- Carries a robot controller and a breaker box inside the cabinet of a mobile welding station, beside the power source.
- Datum: the shelf's centre, on the deck plate's top. Both units stand 150 mm above it, where their cable runs are set.
- Controller: 2.5 kg, case 245 x 180 mm, centred 90 mm forward. Four M4 screws on 265 x 140 mm.
- Breaker box: 1.1 kg, 110 mm wide, centred 170 mm rearward. Two M4 screws 150 mm apart across the cabinet.
- Room: 260 mm forward and rearward of the centre, 130 mm to either side.
- Units are fitted from the open rear, and nobody can reach underneath by then.
- The cart rolls over door sills. 300 a year.

Top and legs can be one piece: a sheet bent twice into an upturned U, 500 mm long, 200 mm wide and 150 mm high. It is laser cut from 1.9 mm DC01, with 2 mm inside radii, and the legs' lower edges are welded to the deck. There are no brackets and no separate feet.

The 500 mm take both units end to end, and the 200 mm leave 10 mm either side of the controller's case.

Because the underside is out of reach, the six holes are 5.4 mm for M4 clinch nuts, pressed in from below before the units arrive. Screws then go in from above.

Taken as lying freely on its legs, the top sees about 2.9 N m. Its section modulus is 200 × 1.9² / 6 = 120 mm³, so the stress is about 25 MPa, which leaves plenty for jolts.

CAD program (build123d, mm):

```python
"""Shelf. The origin is the centre of its top face, 150 mm above the datum on the deck; -x is forward."""

from build123d import *

SHEET_T = 1.9
BEND_R = 2
CONTROLLER_HOLES = (265, 140)
SHELF = (500, 200)
SHELF_H = 150
CONTROLLER_X = -90
BREAKER_X = 170
BREAKER_HOLES = 150
CLINCH_HOLE = 5.4


def rounded(points):
    """A polygon of (x, y) corners, or (x, y, radius) where they are round."""
    with BuildSketch() as shape:
        Polygon(*[p[:2] for p in points], align=None)
        for x, y, radius in (p for p in points if len(p) == 3):
            fillet(shape.vertices().sort_by_distance((x, y))[0], radius)
    return shape.sketch


def bent(points, t):
    """Section of bent sheet. It lies left of the path and turns left at each (x, y, inside radius)."""
    path = [Vector(p[:2]) for p in points]
    normals = [(b - a).normalized().rotate(Axis.Z, 90) for a, b in zip(path, path[1:])]
    inner = [p + (m + n) * (t / (1 + m.dot(n))) for p, m, n in zip(path, normals[:1] + normals, normals + normals[-1:])]
    return rounded([(*p[:2], *(r + t for r in p[2:])) for p in points] + [(q.X, q.Y, *p[2:]) for p, q in zip(points, inner)][::-1])


def corners_of(size):
    return [(x * size[0] / 2, y * size[1] / 2) for x in (-1, 1) for y in (-1, 1)]


SHELF_SCREWS = [(CONTROLLER_X + x, y) for x, y in corners_of(CONTROLLER_HOLES)] + [(BREAKER_X, side * BREAKER_HOLES / 2) for side in (-1, 1)]

x, high = SHELF[0] / 2, SHELF_H
with BuildPart() as shelf:
    with BuildSketch(Plane.XZ):
        add(bent([(x, -high), (x, 0, BEND_R), (-x, 0, BEND_R), (-x, -high)], SHEET_T))
    extrude(amount=SHELF[1] / 2, both=True)
    with Locations(SHELF_SCREWS):
        Hole(CLINCH_HOLE / 2, SHEET_T)

result = shelf.part
```
